- Joins the positive ends of eight battery cells to the negative ends of the next eight. It also gives a circuit board their voltage.
- Datum: middle of row A, which runs along y. Cells at 20.2 mm pitch.
- Row B is 17.8 mm away at x −17.8, shifted by −10.1 mm in y.
- Cell ends are flat nickel-plated steel. The positive cap is 8 mm across, with an insulating ring of 10.5 mm bore around it, level with the cap.
- Current: 25 A from row to row, 3.1 A a cell; under 0.1 A to the board.
- Board contact: a tinned lug 5 mm wide at x 0, from y −96 to −102.5, level with the cell ends, to be soldered.
- Next plates on the same face start over the rows at x 17.8 and −35.6, at up to 8.4 V difference.
- Welding from one side only.
- 360,000 a year.

One-sided spot welding onto steel cans suits nickel, which is resistive enough to heat at the weld and doesn't rust. At 360,000 a year it is stamped from 0.2 mm coil in a progressive die.

Each cell gets a round lobe of 6.7 mm radius, with a slit 8 × 1 mm over its centre. The electrodes stand on either side of the slit, so the welding current has to go down through the can and not straight across the strip.

Seven windows between the rows leave eight slanted bridges, each about 8.5 mm wide. Together they have 13.6 mm², so 25 A gives 1.8 A/mm².

A tab 5.6 mm wide runs out from row A and covers the lug. A 1.8 mm hole near its end serves as the die's pilot. The plate stays more than 5 mm from the next one, ample for 8.4 V.

The part in build123d (millimetres):

```python
"""Bridge plate."""

from build123d import *

ROWS = 13
PER_ROW = 8
PITCH = 20.2
ROW_PITCH = 17.8
BLOCK_Y = 7.3
ROW_Y = [BLOCK_Y + (-1) ** row * PITCH / 4 for row in range(ROWS)]  # even rows stand positive end up
ALONG = [(k - (PER_ROW - 1) / 2) * PITCH for k in range(PER_ROW)]
BRIDGE_T = 0.2
LOBE_R, WAIST, TAB_W, END_TAB_W, SLIT, TAB_HOLE = 6.7, 10.5, 5.6, 11.5, (8, 1), 1.8
TAB_END = -90.5 - ROW_Y[0]
TAB_HOLE_Y = TAB_END + 2.5


def outline(corners):
    with BuildSketch() as plan:
        Polygon(*[corner[:2] for corner in corners], align=None)
        for x, y, radius in corners:
            if radius:
                fillet(plan.vertices().sort_by_distance((x, y, 0))[0], radius)
    return plan.sketch


def plate_outline(rows, grow=0):
    """A plate over one row or two, about the middle of the row that has the tab."""
    first, last = ALONG[0], ALONG[-1]
    with BuildSketch() as plate:
        with Locations(*[(-k * ROW_PITCH, -k * PITCH / 2) for k in range(rows)]):
            Rectangle(WAIST + 2 * grow, last - first)
            with GridLocations(0, PITCH, 1, PER_ROW):
                Circle(LOBE_R + grow)
        with Locations((0, TAB_END)):
            Rectangle((TAB_W if rows == 2 else END_TAB_W) + 2 * grow, first - TAB_END, align=(Align.CENTER, Align.MIN))
        if rows == 2:
            low, high = first - PITCH / 2 - 0.5 - grow, last + 6 + grow
            Polygon((-ROW_PITCH, low), (0, low), (0, high), (-ROW_PITCH, high - PITCH / 2), align=None)
    return plate.sketch


rows = 2
thickness = BRIDGE_T

slant = 4 * PITCH / 2 / ROW_PITCH
with BuildPart() as nickel:
    with BuildSketch() as flat:
        add(plate_outline(rows))
        fillet([corner for corner in flat.vertices() if corner.X < LOBE_R - 0.1], 0.8)
        with Locations(*[(-k * ROW_PITCH, y - k * PITCH / 2) for k in range(rows) for y in ALONG]):
            SlotOverall(*SLIT, rotation=90, mode=Mode.SUBTRACT)  # steers the welding current through the can
        with Locations((0, TAB_HOLE_Y)):
            Circle(TAB_HOLE / 2, mode=Mode.SUBTRACT)
        if rows == 2:
            with Locations(*[(-ROW_PITCH / 2, y + PITCH / 4) for y in ALONG[:-1]]):
                add(outline([(4 * i, 5.2 * j + slant * i, 0.5) for i, j in ((1, -1), (1, 1), (-1, 1), (-1, -1))]), mode=Mode.SUBTRACT)
    extrude(amount=thickness)

result = nickel.part
```
